We need the tube that carries spent culture liquid from a vessel into a suction line: 2,000,000 a year, used once, sterilised by radiation.

Measured from the tip's face:
- Inside a plate well, 0 to 11 mm: at most 3.5 mm across.
- Reach 250 mm into a vessel through a 10 mm mouth. Fingers take the last 50 mm; overall length at most 380 mm.

The rear end goes 15 mm into a soft hose of 6.4 to 7 mm bore, or into a rubber cone narrowing from 9.3 to 4.3 mm over 22 mm.

Suction is 20 to 80 kPa. Pass 5 mL/s of water at 20 kPa, and let no clump jam behind the tip. The tip takes 2 N sideways, held 40 mm from the rear, with a factor of two against breaking. The liquid, sometimes dilute bleach or ethanol, must stay visible. Mass limit: 9 g.

The connections set the barrel's outside, the side load its wall, and the flow the tip. An 8 mm outside stretches every listed hose and meets the rubber cone 5.7 mm in. With a 1 mm wall and 344 mm of length, 2 N × 304 mm gives 18 MPa at the grip. Clear polystyrene breaks at about 42 MPa, and the tube weighs 7.5 g.

It is blow moulded in one piece, so no weld crosses the flow or the view. The outside is a run of tangent arcs. The hollow neck is 3.0 mm across at 11 mm, where a straight cone of the same length would be over 4 mm.

An even 1 mm wall leaves only a 0.4 mm hole at the 2.4 mm nose. It is therefore drilled to 1.5 mm, which should pass about 7.5 mL/s and leaves 0.45 mm of wall. At 15 mm deep the drill runs out into the widening bore, leaving no ledge and nothing narrower.

The part in build123d (millimetres):

```python
"""Pipette. One clear tube from nose to rear end, cut square at both, with no joint, no scale and no plug."""

from math import acos, cos, degrees, radians
from build123d import *

LENGTH = 344
BARREL_D = 8  # the rear end is a standard serological pipette mouth end; it also takes a hose of 6.4 to 7 bore
WALL = 1  # even through barrel, shoulder and flare
OPENING_D = 1.5  # the narrowest place of the passage, which sets the flow
OPENING_L = 15  # it runs out into the widening bore without a step
NOSE_D = 2.4
NECK_R = 200
NECK_ANGLE = 6
FLARE_R = 75
SHOULDER_R = 15
SWELL_D = 8.2  # the shoulder stands a little proud of the barrel
RUNOUT_R = 60
FLARE_RISE = (SWELL_D - NOSE_D) / 2 - NECK_R * (1 - cos(radians(NECK_ANGLE)))
SHOULDER_ANGLE = degrees(acos((FLARE_R * cos(radians(NECK_ANGLE)) + SHOULDER_R - FLARE_RISE) / (FLARE_R + SHOULDER_R)))
RUNOUT_ANGLE = degrees(acos(1 - (SWELL_D - BARREL_D) / 2 / (SHOULDER_R + RUNOUT_R)))


def form(inset=0):
    """The pipette's outer form as a solid, nose on z = 0; set in by the wall, it is the bore."""
    with BuildPart() as body:
        with BuildSketch(Plane.XZ):
            with BuildLine():
                neck = JernArc((NOSE_D / 2 - inset, 0), (0, 1), NECK_R + inset, -NECK_ANGLE)
                flare = JernArc(neck @ 1, neck % 1, FLARE_R + inset, NECK_ANGLE - SHOULDER_ANGLE)
                shoulder = JernArc(flare @ 1, flare % 1, SHOULDER_R - inset, SHOULDER_ANGLE + RUNOUT_ANGLE)
                runout = JernArc(shoulder @ 1, shoulder % 1, RUNOUT_R + inset, -RUNOUT_ANGLE)
                Polyline(runout @ 1, (BARREL_D / 2 - inset, LENGTH), (0, LENGTH), (0, 0), neck @ 0)
            make_face()
        revolve(axis=Axis.Z)
    return body.part


with BuildPart() as pipette:
    add(form())
    add(form(WALL), mode=Mode.SUBTRACT)
    with BuildSketch():
        Circle(OPENING_D / 2)
    extrude(amount=OPENING_L, mode=Mode.SUBTRACT)

result = pipette.part
```
